- Closes the memory-card port on the side of an underwater vehicle. Crews open it by hand after a dive.
- Everything is measured outward from the port's flange face, which is 19 mm across.
- Port neck: M16 x 1 thread from 2 to 8 mm. An O-ring of 1.5 mm cord sits at 1 mm, on a root of 14.5 mm diameter.
- The card stands out of the neck to 10.5 mm.
- Room: the port lies in a recess 24 mm wide, whose edges reach about 3 mm past the flange face.
- Pressure: 1 MPa outside, air inside.
- Salt water, wet hands; 3,000 a year.

The cap must seal on the O-ring's outside and clear the card. A 16.9 mm bore at the mouth leaves the 1.5 mm cord a gap of (16.9 - 14.5)/2 = 1.2 mm, so it is squeezed by about a fifth. The mouth opens to 17.6 mm as a lead-in, so the ring is not cut on a sharp edge as the cap is screwed home.

Beyond the thread the room ends at 11.5 mm, 1 mm past the card. The end wall is 2 mm thick; taken as a freely held disc it sees 1.24 x 1 x (7.5/2)² = 17 MPa, which is little for 6061.

The outside is a 19 mm cylinder, 13.5 mm tall, finely knurled for wet hands. It matches the flange, leaves 2.5 mm to each side of the recess, and stands far enough out for two fingers. All of it is round, so it is turned from bar and hard anodised.

The model, in CadQuery:

```python
"""Card port cap."""

import cadquery as cq

CARD_THREAD = 16
CARD_CAP = [(9.2, 0), (9.5, 0.3), (9.5, 12.9), (8.9, 13.5)]
CARD_CAP_ROOM = [(8.8, 0), (8.45, 0.5), (8.45, 2), (CARD_THREAD / 2, 2.3), (CARD_THREAD / 2, 9), (7.5, 9), (7.5, 11.5), (0, 11.5)]

outside = [*CARD_CAP, (0, CARD_CAP[-1][1])]
inside = CARD_CAP_ROOM

result = (
    cq.Workplane("XZ")
    .polyline([*outside, *reversed(inside)])
    .close()
    .revolve(360, (0, 0, 0), (0, 1, 0))
)
```
